- Carries a cable-chain tray beside a box beam.
- Datum: the beam's upright side face and its bottom edge. The face is 170 mm high, the wall 12.5 mm thick, the lower corner rounded to 19 mm.
- Tray: flat floor, 110 mm wide, from 13 to 123 mm off the face, its underside 58 mm below the beam's bottom edge. Its M5 screws come down 43 and 93 mm off the face.
- A moving chain passes 18 mm off the face, at the height of the beam.
- Load: chain and cables, and a fitter leaning on the outer edge with 300 N.
- Needed: 160 a year.

One bent strip can reach under the tray and up the beam. It is 30 mm wide and 6 mm thick, with an inside bend of 10 mm. The lower leg runs 117 mm out, under nearly the whole tray, and the upright leg rises 170 mm.

A fitter's 300 N at the tray's outer edge gives 36 N m in the upright leg, and 36,000/180 = 200 MPa. S235 would leave little in hand, so I take S355.

Two M8 screws hold the upright leg, 100 and 150 mm above the tray's floor, clear of the beam's rounded corner. They are countersunk: the leg leaves 12 mm to the passing chain, and 8 mm cap heads would take most of that. The tray's M5 screws go into threads in the lower leg, so no nuts are needed below.

CAD program (CadQuery, mm):

```python
"""Tray hanger. x = 0 is the beam's side face; z = 0 is the tray's underside, 58 below the beam's bottom edge."""

import cadquery as cq

SIDES = (-1, 1)
CLEAR = {3: 3.4, 4: 4.5, 5: 5.5, 6: 6.6, 8: 9, 10: 11, 12: 13.5, 20: 22}
FLAT_HEAD = 2.24
WIDE_CHAIN = (40, 100, 50, 130)  # height, width, pitch, radius
BEAM_W = 300
TRAY_X = 218
HANGER_T, HANGER_W, HANGER_R, HANGER_RISE, HANGER_REACH = 6, 30, 10, 170, 117
HANGER_SCREWS = [(0, z) for z in (100, 150)]  # countersunk M8
TRAY_SCREWS = [(TRAY_X - BEAM_W / 2 + side * WIDE_CHAIN[1] / 4, 0) for side in SIDES]  # M5

t = HANGER_T
bend = t + HANGER_R

# The section of sheet t thick, bent with the inside radius HANGER_R
hanger = (
    cq.Workplane("XZ")
    .moveTo(0, HANGER_RISE)
    .lineTo(0, HANGER_R)
    .tangentArcPoint((bend, -t), relative=False)
    .lineTo(HANGER_REACH, -t)
    .lineTo(HANGER_REACH, 0)
    .lineTo(bend, 0)
    .tangentArcPoint((t, HANGER_R), relative=False)
    .lineTo(t, HANGER_RISE)
    .close()
    .extrude(HANGER_W / 2, both=True)
)

# Clearance holes under the heads
hanger = (
    hanger.copyWorkplane(cq.Workplane("YZ", origin=(t, 0, 0)))
    .pushPoints(HANGER_SCREWS)
    .cskHole(CLEAR[8], FLAT_HEAD * 8, 90)
)

# Threads for the tray's screws
hanger = hanger.copyWorkplane(cq.Workplane("XY")).pushPoints(TRAY_SCREWS).hole(5)

result = hanger
```
